This is the outer tube and mounting base of a sealed electric actuator; a piston slides inside. Distances in mm from the front face; the rod axis is 24 above the mounting plane.

- Rear face at 189.5. Four M5 (front, 8 deep) and four M4 (rear, 10 deep), both on a 34 square.
- Underside: six M5, 6.5 deep, rows 29 apart, at 20, 62 and 170; two 4 mm dowels at 41.
- Front cover: 37 diameter, from 4 to 25.5, behind a 38 × 1.5 circlip; its 2 mm pin points rearward, 16.1 below the axis.
- Bearing holder: 37 diameter, in the last 7.5.
- Piston guides: 29.85 diameter, with 5.8 wide keys at both sides, to radius 17. Air must pass them.
- Top: M6 grease screw at 19, into the front cover; M5 at 71 for a grease screw and at 161.5 for a vent elbow, all sealed against the body.
- One 4 mm round switch along each side.
- End stops give 0.9 kN. Washed down. 1,500 a year.

Nearly everything here runs lengthwise, so I extrude the section in 6063-T6, saw it and machine the bores, seats and holes. The 6 mm keyways stay as extruded, held within 0.11 mm, which saves cutting them 190 mm deep.

The bore comes at 29.2 and is bored to 30 for the guides. The keyways stop at radius 17.3, so the 37 mm seats, cut later, clean up to a full round for their seals. Four 10 mm flutes point at the corner ribs; they even out the wall and let air and grease past the piston.

Outside, a 44 mm barrel carries a 4.5 mm radius rib round each corner screw, leaving 2 mm of metal outside an M5, but only 1 mm where a switch groove passes the lower two. Two rails below take the mounting screws, and a 4.2 mm groove low on each side holds a switch. Spot faces on top give the sealing washers a flat seat. A 10 mm notch at the bottom of the mouth drains the circlip's groove. The body is anodised against washing.

The model, in CadQuery:

```python
"""Body. z runs rearward along the rod axis from the front face; y is up, with the mounting plane at y = -24."""

import math
import cadquery as cq

AXIS_HEIGHT = 24
TAP_DRILL = {2.5: 2.05, 3: 2.5, 4: 3.3, 5: 4.2, 6: 5, 8: 6.8}
CLEARANCE = {2.5: 2.9, 3: 3.4, 4: 4.5, 6: 6.8}
DRILL_POINT = 140
MOUTH = 0.25  # chamfer of a tapped hole
LEAD_IN = 0.5
BODY_L = 189.5
BODY_W = 44
BARREL_D = 44
BARREL_FLATS = 43
RIB_SQUARE = 34
RIB_R = 4.5
VALLEY_R = 2.5
RAIL_ROWS = 29
RAIL_W = 7.6
RAIL_FLARE = 0.5
RAIL_H = 3.5
SWITCH_GROOVE_D = 4.2  # takes a 4 mm round auto switch
SWITCH_GROOVE_AT = (19.4, -11.9)
LIP_ROOT, LIP_SHOULDER, LIP_TIP = -7.6, -9.2, -10.9
PROFILE_R = 0.4
BORE_D, EXTRUDED_BORE_D = 30, 29.2  # bored to H8 for the piston guides
BORE_L, BORE_RELIEF_D = 148, 30.2  # the fit reaches so far from the rear; ahead of it the bore is relieved
KEYWAY_W, KEYWAY_R = 6, 17.3  # their corners leave 1 of stock in the O-rings' seats
CLOCK_GROOVE_W = 2.2  # for the rod cover's pin
FLUTE_W = 10  # four air and grease ways that even out the wall
MOUTH_D = 38  # for the circlip; the rod cover's O-ring passes it unsqueezed
SEAT_D, SEAT_LEAD_IN = 37, 0.4  # for the rod cover and the bearing holder
REAR_SEAT_L = 7.5
CIRCLIP_GROOVE_D, CIRCLIP_GROOVE_W = 40, 1.6  # DIN 472, bore 38
DRAIN_W = 10
FRONT_HOLE = (5, 8, 10.5)  # thread, its depth, drilled depth
REAR_HOLE = (4, 10, 12)
RAIL_HOLE = (5, 6.5, 8)
RAIL_HOLES_X = (20, 62, 170)
DOWEL_X, DOWEL_D, DOWEL_DEPTH, DOWEL_SLOT_L = 41, 4, 4, 5  # H9
ROD_GREASE_X, ROD_GREASE_M = 19, 6
SCREW_GREASE_X, SCREW_GREASE_M = 71, 5
VENT_X, VENT_M = BODY_L - 28, 5
GREASE_SPOT_D, VENT_SPOT_D = 13, 11
SPOT_Y = BARREL_FLATS / 2 - 0.4  # floor of the spot faces
RIBS = [(sx * RIB_SQUARE / 2, sy * RIB_SQUARE / 2) for sx, sy in ((1, 1), (-1, 1), (-1, -1), (1, -1))]
ROD_COVER_X = 4
ROD_COVER_L = 21.5
FRONT_SEAT_L = ROD_COVER_X + ROD_COVER_L


def turned(outline):
    """A solid of revolution about z from (diameter, z) corners."""
    return cq.Workplane("XZ").polyline([(d / 2, z) for d, z in outline]).close().revolve(360, (0, 0), (0, 1))


def point_length(d):
    """Length of a drill's point."""
    return d / 2 / math.tan(math.radians(DRILL_POINT / 2))


def tapped_hole(m, thread, drilled, mouth=MOUTH, core=None):
    """A blind tapped hole that runs from z = 0 downward."""
    core = core or TAP_DRILL[m]
    return turned([(0, 0), (m + 2 * mouth, 0), (m, -mouth), (m, -thread), (core, -thread), (core, -drilled), (0, -drilled - point_length(core))])


def facing(x=0, y=0, z=0, way=(0, 0, 1)):
    """A place on a face whose outward normal is way."""
    return cq.Location(cq.Plane(origin=(x, y, z), normal=way))


def is_valley(edge):
    """Whether an upper rib meets the barrel's round at this edge."""
    c = edge.Center()
    return c.y > 0 and abs(math.hypot(c.x, c.y) - BARREL_D / 2) < 1e-4 and min(abs(c.x), c.y) > RIB_SQUARE / 4


def body_section():
    """The extrusion: a barrel with four corner ribs, two rails and two switch grooves."""
    rail_in, rail_out = (RAIL_ROWS - RAIL_W) / 2, (RAIL_ROWS + RAIL_W) / 2
    recess = RAIL_H - AXIS_HEIGHT
    groove_x, groove_y = SWITCH_GROOVE_AT

    section = (
        cq.Workplane("XY")
        .circle(BARREL_D / 2)
        .extrude(BODY_L)
        .intersect(cq.Workplane("XY").rect(BARREL_FLATS, BARREL_FLATS).extrude(BODY_L))
        .union(cq.Workplane("XY").pushPoints(RIBS).circle(RIB_R).extrude(BODY_L))
        .edges("|Z")
        .filter(is_valley)
        .fillet(VALLEY_R)
    )
    for side in (-1, 1):
        rail = [(0, -RIB_SQUARE / 2), (0, recess), (rail_in - RAIL_FLARE, recess), (rail_in, -AXIS_HEIGHT), (rail_out, -AXIS_HEIGHT), (rail_out + RAIL_FLARE, recess), (RIB_SQUARE / 2, -RIB_SQUARE / 2)]
        lip = [(groove_x, LIP_ROOT), (groove_x, LIP_TIP), (BODY_W / 2, LIP_TIP), (BODY_W / 2, LIP_SHOULDER), (groove_x + 1, LIP_ROOT)]
        for outline in (rail, lip):
            section = section.union(cq.Workplane("XY").polyline([(side * x, y) for x, y in outline]).close().extrude(BODY_L))
        section = section.cut(cq.Workplane("XY").center(side * groove_x, groove_y).circle(SWITCH_GROOVE_D / 2).extrude(BODY_L))
    section = section.cut(
        cq.Workplane("XY").center(0, recess - RAIL_H / 2).rect(2 * (rail_in - RAIL_FLARE), RAIL_H).extrude(BODY_L)
    )

    def is_profile_corner(edge):
        c = edge.Center()
        return c.y < LIP_ROOT and (
            abs(abs(c.x) - BODY_W / 2) < 1e-4
            or abs(c.y + AXIS_HEIGHT) < 1e-4
            or (abs(c.y - recess) < 1e-4 and abs(abs(c.x) - rail_in + RAIL_FLARE) < 1e-4)
        )

    section = section.edges("|Z").filter(is_profile_corner).fillet(PROFILE_R)

    def is_bore_corner(edge):
        c = edge.Center()
        return abs(c.y) > 1 and (abs(c.x) > CLOCK_GROOVE_W or c.y > -BORE_D / 2)

    flute = cq.Workplane("XY").rect(2 * KEYWAY_R, FLUTE_W).extrude(BODY_L)
    bore = (
        flute.rotate((0, 0, 0), (0, 0, 1), 45)
        .union(flute.rotate((0, 0, 0), (0, 0, 1), 135))
        .intersect(cq.Workplane("XY").circle(KEYWAY_R).extrude(BODY_L))
        .union(cq.Workplane("XY").rect(2 * KEYWAY_R, KEYWAY_W).extrude(BODY_L))
        .union(cq.Workplane("XY").circle(EXTRUDED_BORE_D / 2).extrude(BODY_L))
        .union(cq.Workplane("XY").center(0, -KEYWAY_R / 2).slot2D(KEYWAY_R, CLOCK_GROOVE_W, 90).extrude(BODY_L))
        .edges("|Z")
        .filter(is_bore_corner)
        .fillet(PROFILE_R)
    )
    return section.cut(bore)


body = (
    body_section()
    .cut(cq.Workplane("XY").circle(BORE_D / 2).extrude(BODY_L))
    .cut(cq.Workplane("XY").circle(BORE_RELIEF_D / 2).extrude(BODY_L - BORE_L))
)
# seats for the rod cover and the bearing holder
body = body.cut(turned([(0, 0), (MOUTH_D + 2 * LEAD_IN, 0), (MOUTH_D, LEAD_IN), (MOUTH_D, ROD_COVER_X), (SEAT_D + 2 * SEAT_LEAD_IN, ROD_COVER_X),
                        (SEAT_D, ROD_COVER_X + SEAT_LEAD_IN), (SEAT_D, FRONT_SEAT_L), (0, FRONT_SEAT_L)]))
body = body.cut(turned([(0, BODY_L), (SEAT_D + 2 * LEAD_IN, BODY_L), (SEAT_D, BODY_L - LEAD_IN), (SEAT_D, BODY_L - REAR_SEAT_L), (BORE_D + 2 * LEAD_IN, BODY_L - REAR_SEAT_L),
                        (BORE_D - 2 * LEAD_IN, BODY_L - REAR_SEAT_L - 2 * LEAD_IN), (0, BODY_L - REAR_SEAT_L - 2 * LEAD_IN)]))
body = body.cut(cq.Workplane("XY", origin=(0, 0, ROD_COVER_X)).circle(CIRCLIP_GROOVE_D / 2).extrude(-CIRCLIP_GROOVE_W))
# notch that drains the circlip's groove
body = body.cut(
    cq.Workplane("XY").box(DRAIN_W, AXIS_HEIGHT, ROD_COVER_X, centered=(True, False, False)).translate((0, -AXIS_HEIGHT, 0))
)
# screw holes in the front and rear faces
front_hole = tapped_hole(*FRONT_HOLE).val()
rear_hole = tapped_hole(*REAR_HOLE).val()
for x, y in RIBS:
    body = body.cut(cq.Workplane(obj=front_hole.moved(facing(x, y, 0, (0, 0, -1)))))
    body = body.cut(cq.Workplane(obj=rear_hole.moved(facing(x, y, BODY_L))))
# grease holes and vent
for z, spot, hole in ((ROD_GREASE_X, GREASE_SPOT_D, CLEARANCE[ROD_GREASE_M]), (SCREW_GREASE_X, GREASE_SPOT_D, SCREW_GREASE_M), (VENT_X, VENT_SPOT_D, VENT_M)):
    floor = cq.Workplane("XZ", origin=(0, SPOT_Y, z))
    body = body.cut(floor.circle(spot / 2).extrude(-RIB_R))
    floor = cq.Workplane("XZ", origin=(0, SPOT_Y, z))
    body = body.cut(floor.circle(hole / 2).extrude(SPOT_Y))
# mounting holes, dowel hole and slot in the rails
rail_hole = tapped_hole(*RAIL_HOLE).val()
for side in (-1, 1):
    for z in RAIL_HOLES_X:
        body = body.cut(cq.Workplane(obj=rail_hole.moved(facing(side * RAIL_ROWS / 2, -AXIS_HEIGHT, z, (0, -1, 0)))))
body = body.cut(
    cq.Workplane("XZ", origin=(-RAIL_ROWS / 2, -AXIS_HEIGHT, DOWEL_X)).circle(DOWEL_D / 2).extrude(-DOWEL_DEPTH)
)
body = body.cut(
    cq.Workplane("XZ", origin=(RAIL_ROWS / 2, -AXIS_HEIGHT, DOWEL_X)).slot2D(DOWEL_SLOT_L, DOWEL_D).extrude(-DOWEL_DEPTH)
)

result = body
```
